Sixty times a year a cart's gearbox needs the shaft that takes the electric motor's torque into the first gear stage, running in gear oil at 2,400 rpm. Along the shaft from the case's middle plane, two 6204 bearings (20 bore, 14 wide) have their inner faces at -35 and +35 mm, a wheel of module 2 with 57 teeth and 20 degree flanks lies from 11 to 31 mm at a centre distance of 74 mm, a 20 mm lip seal sits from 56.5 to 63.5 mm, and the rotor's 18 mm bore, with a 6 mm keyway, runs from 76 to 114 mm. The motor gives 14 N m rated and 45 N m peak, and a parking brake on the rotor can load the shaft with 60 N m.

The centre distance fixes the pinion: 74 mm at module 2 makes 74 teeth in all, so 17 are left. Its root circle is only 29 mm across, too small to bore for a separate pinion on a useful shaft, so the teeth are cut into the shaft itself.

It is turned from 16MnCr5, hobbed, case hardened for the teeth, and ground on the journals. The body between the bearings is 26 mm, which gives each inner ring a shoulder. The teeth are 22 mm long, 1 mm past the wheel at each end, so a little end play doesn't shorten the contact.

The outer journal continues at 20 mm to 72 mm, so the seal runs on a ground surface. The motor end steps down to 18 mm, with a closed keyway 28 mm long. At 60 N m the plain 18 mm section sees 52 MPa of shear, before the keyway's notch.

The part in CadQuery (millimetres):

```python
"""Input shaft."""

from math import acos, cos, pi, radians, sin, tan
import cadquery as cq

STAGE_1 = (2, 17, 57)
BACKLASH = 0.15
FACE_1 = (11, 31)
CASE_ROOM = 35


def spin(profile):
    """Revolves (radius, z) points about z."""
    return cq.Workplane("XZ").polyline(profile).close().revolve(360, (0, 0, 0), (0, 1, 0))


def teeth(module, count, z0, height):
    """An involute gear, 20 degrees, with a tooth on +x."""
    pitch = module * count / 2
    base, tip, root = pitch * cos(radians(20)), pitch + module, pitch - 1.25 * module
    involute = lambda r: tan(acos(min(base / r, 1))) - acos(min(base / r, 1))
    half = lambda r: (pi * module - BACKLASH) / (4 * pitch) + involute(pitch) - involute(r)
    radii = [root + (tip - root) * k / 6 for k in range(7)]
    polar = lambda r, a: (r * cos(a), r * sin(a))
    outline = cq.Workplane("XY", origin=(0, 0, z0)).moveTo(*polar(root, -half(root)))
    for k in range(count):
        a, b = 2 * pi * k / count, 2 * pi * (k + 1) / count
        outline = (
            outline
            .spline([polar(r, a - half(r)) for r in radii[1:]], includeCurrent=True)
            .threePointArc(polar(tip, a), polar(tip, a + half(tip)))
            .spline([polar(r, a + half(r)) for r in radii[-2::-1]], includeCurrent=True)
            .threePointArc(polar(root, (a + b) / 2), polar(root, b - half(root)))
        )
    return outline.close().extrude(height)


def keyway(radius, width, depth, z0, z1):
    """A closed keyway's cutter, on the +x side."""
    return (
        cq.Workplane("YZ", origin=(radius - depth, 0, (z0 + z1) / 2))
        .slot2D(z1 - z0, width, 90)
        .extrude(depth + 1)
    )


JOURNAL = 20.012 / 2
INPUT_END = 112
INPUT_KEY = (80, 108)


def journals(shoulder):
    """The 6204 journal and its shoulder at a shaft's -z end."""
    return [(0, -CASE_ROOM - 14), (9.5, -CASE_ROOM - 14), (JOURNAL, -CASE_ROOM - 13.5), (JOURNAL, -CASE_ROOM), (shoulder, -CASE_ROOM)]


result = (
    spin([*journals(13), (13, CASE_ROOM), (JOURNAL, CASE_ROOM), (JOURNAL, INPUT_KEY[0] - 8), (9, INPUT_KEY[0] - 5), (9, INPUT_END - 1), (8, INPUT_END), (0, INPUT_END)])
    .union(teeth(*STAGE_1[:2], FACE_1[0] - 1, FACE_1[1] - FACE_1[0] + 2))
    .cut(keyway(9, 6, 3.5, *INPUT_KEY))
)
```
